- Two of these flank each contactor pole. They carry flux from a blowout core to the arc, and hold the arc chute.
- Datum: core axis. M5 screws enter the core there, and an insulating block 45 mm behind and 7 mm above. Both are 30.4 mm long and set the plates' spacing.
- Contacts meet 20 mm behind and 26.5 mm above the axis. The arc rises into a chute slot that begins 50 mm above it.
- Chute hinge: an M4 screw 14 mm ahead and 25.5 mm above. Swung forward, the chute must lift out with its screw.
- A latch lies on the left plate's outside, on two 3 mm rivets: 34.3 behind and 60.9 above, 46.7 behind and 71 above. Their heads must be flush toward the chute, 0.2 mm away.
- Poles are 50 mm apart; screw heads with washers add 4.9 mm. Live parts need 5.5 mm of air between poles.
- Dusty air, 40 °C. 12,000 a year.

The plate must be magnetic, flat and thin. DC01 sheet, 1.5 mm thick, leaves 50 − 2 × (15.2 + 1.5 + 4.9) = 6.8 mm between neighbouring screw heads. At 2.5 mm only 4.8 mm would remain, which fails the 5.5 mm limit.

The lower part surrounds the core's screw and picks up its flux. The plate then rises to 90 mm above the axis, past the contacts and 40 mm beyond the start of the chute's slot, so the field follows the arc. An opening from the lower edge reaches up to the point where the contacts meet.

The hinge sits in a 4.5 mm slot that is open at the top. The chute can therefore be lifted out without undoing its screw.

Both sides use the same plate. The rivet holes are countersunk on the face that lies toward the chute on the left; on the right they stay empty. This avoids a second tool, and 12,000 a year justifies a compound die that pierces and blanks in one stroke.

The part in build123d (millimetres):

```python
"""Pole plate. Counts as a live part of its pole: with latch and screws it keeps 5.5 or more from the next pole and from the frame."""

from math import cos, radians, sin, tan
from build123d import *

CLEAR = {3: 3.4, 4: 4.5, 5: 5.5, 6: 6.6, 8: 9, 10: 11}  # clearance holes
BAR_L = 380
EYE = (-89, 22)  # axis of the blowout core
BLOCK_SCREW = (-44, 29)
PLATE_T = 1.5
PLATE = [(-28, 21, 6), (-28, 84, 30), (-48, 112, 16), (-77, 112, 18), (-101.5, 61, 6), (-95, 54.5, 1.5), (-113.5, 54.5, 7),
         (-101, 10.5, 13), (-66, 10.5, 11), (-66, 27, 10), (-79, 38, 8), (-75, 53, 6), (-61, 47, 8), (-57, 21, 6)]
PLATE_HOLE, PLATE_HOLE_D, HINGE = (-53.5, 40), 4, (-103, 47.5)
HINGE_SLOT = 10
HINGE_SLOT_ANGLE = 100
CATCH = (-12, 117.5)
LATCH_L = 55
LATCH_ANGLE = 39
RIVET_PITCH = 16
RIVET_D = 3
RIVET_SINK = 4.6
RIVETS = [(CATCH[0] - s * cos(radians(LATCH_ANGLE)), CATCH[1] - s * sin(radians(LATCH_ANGLE))) for s in (LATCH_L, LATCH_L - RIVET_PITCH)]
HANGING = (Align.CENTER, Align.CENTER, Align.MAX)


def outline(corners):
    """A face from its corners (a, b) or (a, b, radius)."""
    points, arcs, edges = [Vector(*c[:2]) for c in corners], [], []
    for corner, before, p, after in zip(corners, points[-1:] + points, points, points[1:] + points):
        back, on, r = (before - p).normalized(), (after - p).normalized(), sum(corner[2:])
        half = radians(back.get_angle(on)) / 2
        arcs.append((p + back * (r / tan(half)), p + (back + on).normalized() * (r / sin(half) - r), p + on * (r / tan(half))))
    for (_, _, last), (start, middle, end) in zip(arcs[-1:] + arcs, arcs):
        if (start - last).length > 1e-6:
            edges.append(Edge.make_line(last, start))
        if (end - start).length > 1e-6:
            edges.append(Edge.make_three_point_arc(start, middle, end))
    face = Face(Wire(edges))
    return face if face.normal_at().Z > 0 else -face


def holes(plane, spots, diameter, depth=None):
    """Holes square to a plane: through all, or blind."""
    with Locations(*[plane.location * Pos(*spot) for spot in spots]):
        Cylinder(diameter / 2, depth or 2 * BAR_L, align=HANGING if depth else Align.CENTER, mode=Mode.SUBTRACT)


with BuildPart() as plate:
    with BuildSketch():
        add(outline(PLATE))
        with Locations(Location(HINGE, HINGE_SLOT_ANGLE) * Pos(HINGE_SLOT / 2, 0)):
            SlotCenterToCenter(HINGE_SLOT, CLEAR[4], mode=Mode.SUBTRACT)
    extrude(amount=PLATE_T)
    holes(Plane.XY, [EYE, BLOCK_SCREW], CLEAR[5])
    holes(Plane.XY, [PLATE_HOLE], PLATE_HOLE_D)
    with Locations(*[(*p, PLATE_T) for p in RIVETS]):
        CounterSinkHole(RIVET_D / 2, RIVET_SINK / 2, counter_sink_angle=90)

result = plate.part
```
